Belts for the wrist run down both sides of a robot's forearm. Each side needs a watertight closure; one design should fit both.

Measured from the wrist's pitch axis on the flat side face, x toward the elbow:
- The face is 90 mm wide, with a 45 mm radius round the datum and a square end at x = 201.
- M4 threads: (-37, 0), (66, ±38), (186, ±38).
- Pulleys and their screws stand up to 14.4 mm out of the face.
- On the right side a reducer fills a 62 mm bore round the datum. Its flange, 77 mm across and 2 mm thick, lies on the face, with a notch of 10 mm radius round the front thread.
- The face lies 44 mm from the forearm's roll axis. With the arm folded, the forearm rolls past the upper arm, whose front is 75.5 mm from that axis.
- A 2 mm foam gasket is to be held at 1.4 mm.
- Two M4 threads are wanted outside for users' cables.
- IP67, hosed with cleaners.

Quantity: 800 a year.

The cover is caught between the pulleys inside and the upper arm outside. A 19 mm rise with a 3.5 mm wall leaves 16.9 mm inside, 2.5 mm over the pulley screws.

Outside, the corners matter most, since they swing on the largest radius. The sides therefore lean in at 24°. The worst points, the rims of the two cable studs, pass at √(64.6² + 35.4²) = 73.7 mm, inside the 75.5 mm limit. The studs are only 0.2 mm higher than the crown for the same reason; metal behind them keeps their threads blind. Toward the elbow the top rounds down at 55 mm radius.

This holds for bare studs. Above them only √(75.5² − 35.4²) − 64.6 = 2.1 mm is free, so a clamp with its cable would strike the upper arm. With cables fitted, the robot's limits must be set so that the forearm doesn't roll them past the upper arm while the arm is folded.

The steep sides also leave a sand mould easily. A356 is cast over a core, and the symmetrical shape fits left and right. Five pockets, 12 mm wide and open at the side, drain and lead to seats 8.5 mm above the rim. Lands 1.4 mm proud set the gasket's squeeze.

CAD program (build123d, mm):

```python
"""Forearm cover. Its rim lies on z = 0, 1.4 mm out from the forearm's side face, and z points outward; x runs from the wrist's pitch axis toward the elbow."""

import math
from collections import namedtuple
from functools import cache
from build123d import *

FOREARM = 275
LEFT, RIGHT = 1, -1
SIDES = (LEFT, RIGHT)
STOCK = 2
PRINT = 12
COVER_WALL = 3.5
GASKET = 1.4
LAND = 7
RIM_STOCK = STOCK + GASKET
LEAD = 0.5
PITCH = {3: 0.5, 4: 0.7, 5: 0.8, 6: 1, 8: 1.25, 10: 1}  # M10 is a fine thread
CLEAR = {3: 3.4, 4: 4.5, 5: 5.5, 6: 6.6, 8: 9}
NOTCH, SCREW_BOSS = 12, 9  # width of a cover's screw pocket, radius of the boss behind it
FOOT = 200
NECK_FACE = 73
FOREARM_BACK = FOREARM - NECK_FACE - 1
FOREARM_R = 46.5
FOREARM_EDGE = (1.5, 7)
FOREARM_COVER_RISE, FOREARM_COVER_TAPER, FOREARM_COVER_SEAT, FOREARM_STUD_D, FOREARM_STUD_TOP = 19, 24, 8.5, 10, 19.2
FOREARM_STUDS, FOREARM_COVER_TAIL = [(108, 31), (108, -31)], (170, 55)  # the cover rounds down toward the elbow: from where, and on what radius
GLAND_W = 1.5
CENTRE = [(0, 0)]


def polar(r, degrees):
    return r * math.cos(math.radians(degrees)), r * math.sin(math.radians(degrees))


def both(*points):
    """Points and their images across the x axis."""
    return [(x, side * y) for x, y in points for side in (SIDES if y else (1,))]


def outline(rounds, inset=0):
    """The face that tangents and arcs enclose round circles (x, y, r), anticlockwise; a negative r is a hollow."""
    rounds = [(x, y, r - inset) for x, y, r in rounds]
    pairs = list(zip(rounds, rounds[1:] + rounds[:1]))
    normals = [math.degrees(math.atan2(b[1] - a[1], b[0] - a[0]) - math.acos((a[2] - b[2]) / math.dist(a[:2], b[:2]))) for a, b in pairs]
    on = lambda c, angle: Vector(c[:2]) + Vector(polar(c[2], angle))
    with BuildSketch() as sketch:
        with BuildLine():
            for k, (a, b) in enumerate(pairs):
                come, go = normals[k - 1], normals[k]
                turn = (go - come) % 360 if a[2] > 0 else -((come - go) % 360)
                ThreePointArc(on(a, come), on(a, come + turn / 2), on(a, go))
                Line(on(a, go), on(b, go))
        make_face()
    return sketch.sketch


def panel(length, width, r, at=(0, 0)):
    with BuildSketch() as sketch:
        with Locations(at):
            RectangleRounded(length, width, r) if r else Rectangle(length, width)
    return sketch.sketch


def discs(d, points=CENTRE):
    with BuildSketch() as sketch:
        with Locations(*points):
            Circle(d / 2)
    return sketch.sketch


def obround(a, b, width):
    return outline([(*a, width / 2), (*b, width / 2)])


def arc_slot(r, start, end, width):
    """A slot with round ends along a circle; a whole turn makes a ring."""
    if end - start == 360:
        return discs(2 * r + width) - discs(2 * r - width)
    with BuildSketch() as sketch:
        with BuildLine(mode=Mode.PRIVATE) as middle:
            CenterArc((0, 0), r, start, end - start)
        SlotArc(middle.edge(), width)
    return sketch.sketch


def polygon(points):
    area = sum(a[0] * b[1] - a[1] * b[0] for a, b in zip(points, points[1:] + points[:1]))
    with BuildSketch() as sketch:
        Polygon(*(points if area > 0 else points[::-1]), align=None)
    return sketch.sketch


def pad(plane, sketch, start, end, taper=0, mode=Mode.ADD):
    """Extrudes a sketch from one height over a plane to another, narrowing by the taper."""
    for face in (plane.offset(start) * sketch).faces():
        extrude(face if end > start else -face, abs(end - start), taper=taper, mode=mode)


def pocket(plane, sketch, start, end, taper=0):
    pad(plane, sketch, start, end, taper, Mode.SUBTRACT)


def turn(section, plane=Plane.XY, mode=Mode.ADD):
    """Revolves a section of (radius, height) points about the plane's normal."""
    revolve(plane.location * (Plane.XZ * polygon(section)), Axis(plane.origin, plane.z_dir), mode=mode)


def stepped(outside, inside=(), lead=LEAD):
    """Section of a turned piece. Each list runs start, diameter, height, diameter, ... end; every outer corner gets the lead-in."""
    chain = lambda s: [(s[k] / 2, s[k + j]) for k in range(1, len(s), 2) for j in (-1, 1)]
    sharp = chain(outside) + chain(inside or (outside[0], 0, outside[-1]))[::-1]
    section = []
    for a, b, c in zip(sharp[-1:] + sharp, sharp, sharp[1:] + sharp[:1]):
        come, go = Vector(b) - Vector(a), Vector(c) - Vector(b)
        if lead and b[0] and come.cross(go).Z > 0 and min(come.length, go.length) > 2.5 * lead:
            section += [(p.X, p.Y) for p in (Vector(b) - come.normalized() * lead, Vector(b) + go.normalized() * lead)]
        else:
            section.append(b)
    return section


Cut = namedtuple("Cut", "name kind plane points d depth over cored through lead", defaults=(0, 0, False, LEAD))


def faced(name, plane, length, width, at=(0, 0)):
    return Cut(name, "face", plane, [at], (length, width), 0, STOCK)


def machine(cuts):
    """Takes the machined features out of the part that is being built."""
    for cut in cuts:
        top = cut.over + 0.5 * bool(cut.over)
        if cut.kind == "face":
            pocket(cut.plane, panel(*cut.d, 0, cut.points[0]), 0, top)
        elif cut.kind == "groove":
            turn(stepped((-cut.depth, cut.d + GLAND_W, 0), (-cut.depth, cut.d - GLAND_W, 0), 0), cut.plane, Mode.SUBTRACT)
        elif cut.kind == "slot":
            for a, b in cut.points:
                pocket(cut.plane, obround(a, b, cut.d), -cut.depth, top)
        elif cut.kind == "arc":
            pocket(cut.plane, arc_slot(*cut.points[0], cut.d), -cut.depth, top)
        elif cut.kind == "lands":
            pocket(cut.plane, discs(3 * FOOT) - discs(cut.d, cut.points), -cut.depth, top)
        elif cut.kind == "chamfer":
            turn([(0, 0), (cut.d / 2 + cut.lead, 0), (cut.d / 2, -cut.lead), (0, -cut.lead)], cut.plane, Mode.SUBTRACT)
        else:
            r, floor = cut.d / 2, -cut.depth
            section = [(r + cut.lead, top), (r, -cut.lead)] if cut.kind == "bore" and cut.lead else [(r, top)]
            section.append((r, floor))
            core = cut.cored / 2 * (cut.kind == "boss")
            if cut.kind == "tap" and not cut.through:
                r -= PITCH[cut.d] / 2
                section += [(r, floor), (r, floor := floor - 2 * PITCH[cut.d])]
            if cut.kind == "ream" and not cut.through:
                section += [(r - 0.1, floor), (r - 0.1, floor := floor - 1)]
            with BuildPart(mode=Mode.PRIVATE) as tool:
                turn([(core, top), *section, (core, floor)])
            add([tool.part.moved(cut.plane.location * Pos(*point)) for point in cut.points], mode=Mode.SUBTRACT)


def level(z, x=0):
    return Plane((x, 0, z), (1, 0, 0), (0, 0, 1))


def back_of(plane):
    return Plane(plane.origin, plane.x_dir, -plane.z_dir)


UNDERSIDE = back_of(level(0))
FOREARM_SCREWS = both((-37, 0), (66, 38), (186, 38))  # clear of the reducer's bore
FOREARM_LANDS = [(FOREARM_SCREWS[0][0] - 0.8, 0), *FOREARM_SCREWS[1:]]  # the nose land stands outward, for a wider gasket toward the reducer


def cleared(name, plane, points, size, thickness):
    return Cut(name, "drill", plane, points, CLEAR[size], thickness, through=True)


def forearm_rounds(r=FOREARM_R, back=FOREARM_BACK, corner=12):
    return (0, 0, r), (back - corner, corner - r, corner), (back - corner, r - corner, corner)


FOREARM_RIM = forearm_rounds(FOREARM_R - FOREARM_EDGE[0] + 0.5, FOREARM_BACK, 16)


def forearm_cover_body(inset=0):
    with BuildPart() as part:
        pad(Plane.XY, outline(FOREARM_RIM, inset - 0.6), -RIM_STOCK - inset / 4, FOREARM_COVER_RISE - inset + 1, FOREARM_COVER_TAPER)
        start, r = FOREARM_COVER_TAIL
        pad(Plane.XZ, obround((-FOOT, FOREARM_COVER_RISE - r), (start, FOREARM_COVER_RISE - r), 2 * (r - inset)), -FOOT, FOOT, mode=Mode.INTERSECT)
        top = part.faces().filter_by(lambda f: f.normal_at().Z > 0.9)
        fillet([e for e in top.edges() if sum(e in f.edges() for f in top) == 1], 6 - inset)
    return part.part


@cache
def forearm_cover_skin():
    with BuildPart() as part:
        add(forearm_cover_body())
        pad(Plane.XY, discs(FOREARM_STUD_D, FOREARM_STUDS), FOREARM_COVER_RISE - 3, FOREARM_STUD_TOP, 10)
    return part.part


def rim_cuts(skin, screws, seat, land_places=None):
    box, lands = skin.bounding_box(), UNDERSIDE.offset(GASKET)
    return [
        faced("lands", lands, round(box.size.X) + 8, round(box.size.Y) + 4, (round(box.center().X), 0)),
        Cut("gasket face", "lands", lands, land_places or screws, LAND, GASKET),
        cleared("screw holes", lands, screws, 4, GASKET + seat + 0.5),
    ]


def outward(point, reach):
    """From a screw out through the nearest side of its cover."""
    x, y = point
    return point, ((x, y + math.copysign(reach, y)) if y else (x - reach, y))


@cache
def forearm_cover_room():
    with BuildPart() as part:
        add(forearm_cover_body(COVER_WALL))
        for point in FOREARM_SCREWS:
            pocket(Plane.XY, obround(*outward(point, 12), 2 * SCREW_BOSS + 2), FOREARM_COVER_RISE, -PRINT / 2, 7)
        pocket(Plane.XY, discs(13, FOREARM_STUDS), FOREARM_COVER_RISE, FOREARM_STUD_TOP - 11, 4)
    return part.part


def forearm_cover_cuts():
    return [
        *rim_cuts(forearm_cover_skin(), FOREARM_SCREWS, FOREARM_COVER_SEAT, FOREARM_LANDS),
        Cut("screw pockets", "slot", level(FOREARM_COVER_RISE), [outward(p, 8) for p in FOREARM_SCREWS], NOTCH, FOREARM_COVER_RISE - FOREARM_COVER_SEAT, 0.5),
        Cut("cable studs", "tap", level(FOREARM_STUD_TOP), FOREARM_STUDS, 4, 6),
    ]


skin = forearm_cover_skin()
room = forearm_cover_room()
cuts = forearm_cover_cuts()

with BuildPart() as part:
    add(skin)
    add(room, mode=Mode.SUBTRACT)
    machine(cuts)

result = part.part
```
